- Job: hold a thin ball bearing in the cheek of a robot's wrist fork, so that the tilting hand is carried on that side too.
- Datum: the seat face in the cheek, on the tilt axis; distances run outward.
- Cheek: aluminium, 116 mm bore, 20 mm deep to the datum. Six M4 threads, 9 mm deep, on a 102 mm circle. Inside the datum a 90 mm opening goes on.
- Bearing: 50 × 65 × 7 mm, from 1 to 8 mm. A reducer on the other cheek already fixes the hand sideways, so this bearing must not.
- The hand's journal is aluminium; past the bearing it is 38 mm across.
- Load 1.5 kN across the axis; swings ±130°, never spins.
- 5 to 85 °C. Made 200 times a year.

The cheek's bore is much wider than the bearing, so a ring fills the difference and lets the hand go in first. It is 115.9 mm outside and 12 mm thick, turned from 7075-T6 tube and drilled for six M4 screws. An M4 × 20 then has 8 mm of thread in the cheek.

The bearing's seat is 64.975 mm, so it is pressed in by 0.025 mm when cold. At 85 °C the ring outgrows the bearing by about 0.05 mm and the seat eases, while the aluminium journal tightens inside. As the bearing only swings, that slight looseness does not make the ring creep round. The load presses the seat with 1,500 / (65 × 7) = 3.3 MPa.

A 59 mm shoulder covers the outer ring, but stands 0.4 mm off it, so the reducer alone sets the hand's place.

CAD program (build123d, mm):

```python
"""Trunnion seat."""

import math
from types import SimpleNamespace as Sizes
from build123d import *

EDGE = 0.5
PLAY = 0.04
WIDE = 0.06
CLEAR = {3: 3.4, 4: 4.5, 5: 5.5, 6: 6.6, 8: 9, 10: 11}
X, Y, Z, ORIGIN = Vector(1, 0, 0), Vector(0, 1, 0), Vector(0, 0, 1), Vector(0, 0, 0)
DOWN = (Align.CENTER, Align.CENTER, Align.MAX)


def sin(angle):
    return math.sin(math.radians(angle))


def cos(angle):
    return math.cos(math.radians(angle))


def polar(radius, angle, axis=Z):
    """A point round an axis: from x toward y about Z, from x toward z about Y, from y toward z about X."""
    u, v = (Y, Z) if abs(axis.X) > 0.5 else (X, Z) if abs(axis.Y) > 0.5 else (X, Y)
    return u * radius * cos(angle) + v * radius * sin(angle)


def circle_of(centre, axis, diameter, count, start=0):
    return [Vector(centre) + polar(diameter / 2, start + k * 360 / count, axis) for k in range(count)]


def plane(point, out, along=None):
    return Plane(origin=point, z_dir=out, x_dir=along or (X if abs(out.X) < 1e-6 else Z.cross(out)))


def seat(point, out, along=None):
    """The place of a piece whose z points along out."""
    return plane(point, out, along).location


def feature(kind, out, points, d, depth=0, above=0, **more):
    return Sizes(kind=kind, out=out, points=[Vector(p) for p in (points if isinstance(points, list) else [points])], d=d, depth=depth, above=above, **more)


def drilled(out, points, d, depth):
    return feature("drill", out, points, d, depth)


def machine(*features):
    """Cuts the features into the part that is being built."""
    for f in features:
        with BuildPart(mode=Mode.PRIVATE) as cutter:
            if f.kind in ("pocket", "spigot", "face"):
                with BuildSketch():
                    if f.kind == "spigot":
                        Circle(f.d / 2 + f.width)
                        Circle(f.d / 2, mode=Mode.SUBTRACT)
                    elif f.kind == "face":
                        Circle(f.d / 2)
                    elif f.d < f.width:
                        RectangleRounded(f.length, f.width, f.d / 2)
                    else:
                        SlotOverall(f.length, f.width)
                extrude(amount=f.above)
            elif f.kind == "notch":
                with Locations(*{(side * f.length / 2, 0, 0) for side in (-1, 1)}):
                    Cone(0, f.d, 2 * f.depth)
                if f.length:
                    extrude(outline([(0, -f.depth), (f.d, f.depth), (-f.d, f.depth)], Plane.YZ), f.length / 2, both=True)
            else:
                Cylinder(f.d / 2, f.depth, align=DOWN)
            if f.kind in ("tap", "ream") and not f.through:
                Cylinder((f.d - (f.pitch if f.kind == "tap" else 0.2)) / 2, f.pilot, align=DOWN)
            if f.kind == "bore" and f.lead:
                Cone(f.d / 2, f.d / 2 + f.lead, f.lead, align=DOWN)
        with Locations(*[seat(p, f.out, getattr(f, "along", None)) for p in f.points]):
            add(cutter.part, mode=Mode.SUBTRACT)


def outline(points, on=Plane.XY):
    """A polygon through (u, v), or (u, v, radius) where the corner is rounded."""
    with BuildSketch(on, mode=Mode.PRIVATE) as sketch:
        ordered = points if sum(a[0] * b[1] - b[0] * a[1] for a, b in zip(points, points[1:] + points[:1])) > 0 else points[::-1]
        Polygon(*[p[:2] for p in ordered], align=None)
        for u, v, radius in (p for p in points if len(p) > 2):
            fillet(sketch.vertices().sort_by_distance((u, v, 0))[0], radius)
    return sketch.sketch


def spin(points, centre=ORIGIN, axis=Z, mode=Mode.ADD):
    """Revolves the half section (radius, height) about the axis through centre."""
    radial = plane(centre, axis).x_dir
    revolve(outline(points, Plane(origin=centre, x_dir=radial, z_dir=radial.cross(axis))), Axis(centre, axis), mode=mode)


def stepped(*steps, end, inside=False, edge=EDGE):
    """A turned line (radius, z) from steps (diameter, z where it begins), with its proud corners chamfered."""
    way, line = (-1 if inside else 1), []
    for k, (d, start) in enumerate(steps):
        stop = steps[k + 1][1] if k + 1 < len(steps) else end
        drops = [way * (d - steps[j][0]) / 2 if 0 <= j < len(steps) else edge for j in (k - 1, k + 1)]
        a, b = [max(0, min(edge, drop)) if d and stop - start > 2 * edge else 0 for drop in drops]
        line += [(d / 2 - way * a, start), (d / 2, start + a), (d / 2, stop - b), (d / 2 - way * b, stop)]
    return [p for k, p in enumerate(line) if not k or math.dist(p, line[k - 1]) > 1e-6]


def turned(outside, inside=None):
    """The two lines of a turned piece, both with z rising."""
    return Sizes(outside=outside, inside=inside or [(0, outside[0][1]), (0, outside[-1][1])])


def turn(shape):
    spin(shape.outside + shape.inside[::-1])


WAVE_25 = Sizes(flange=115, thick=9, circle=102, count=12, screw=4, body=90, depth=27.5, top=18, face=21, output=76, out_circle=57, out_count=12, out_screw=4, out_depth=6, shaft=35, bore=29, end=33.5, hub=42, in_circle=35.5, rings=())
A5_FACE = 30
CHEEK_SEAT = A5_FACE + WAVE_25.face - WAVE_25.thick


def turned_piece(shape, *features, keyway=None, flats=None, socket=None):
    """A turned piece with its holes; keyway is (width, reach from the axis), flats and socket are hexagons (across flats, from, to)."""
    with BuildPart() as piece:
        turn(shape)
        if keyway:
            Box(keyway[1], keyway[0], 1000, align=(Align.MIN, Align.CENTER, Align.CENTER), mode=Mode.SUBTRACT)
        for hexagon in filter(None, (flats, socket)):
            with BuildSketch(Plane.XY.offset(hexagon[1])):
                if hexagon is flats:
                    Circle(0.7 * hexagon[0])
                RegularPolygon(hexagon[0] / 2, 6, major_radius=False, mode=Mode.SUBTRACT if hexagon is flats else Mode.ADD)
            extrude(amount=hexagon[2] - hexagon[1], mode=Mode.SUBTRACT)
        machine(*features)
    return piece.part


TRUNNION_BEARING = CHEEK_SEAT + 1
BEARING_RING_T, BEARING_RING_BORE = 12, 64.975  # N6 for the 6810, which only swings, and whose aluminium journal tightens as this seat eases
BEARING_RING = turned(stepped((WAVE_25.flange + 1 - PLAY - WIDE, 0), end=BEARING_RING_T), stepped((BEARING_RING_BORE, 0), (59, TRUNNION_BEARING + 7.4 - CHEEK_SEAT), end=BEARING_RING_T, inside=True))  # the shoulder stands 0.4 off the bearing: the reducer sets the place
BEARING_RING_HOLES = [drilled(Z, circle_of(Z * BEARING_RING_T, Z, WAVE_25.circle, 6), CLEAR[4], BEARING_RING_T)]

result = turned_piece(BEARING_RING, *BEARING_RING_HOLES)
```
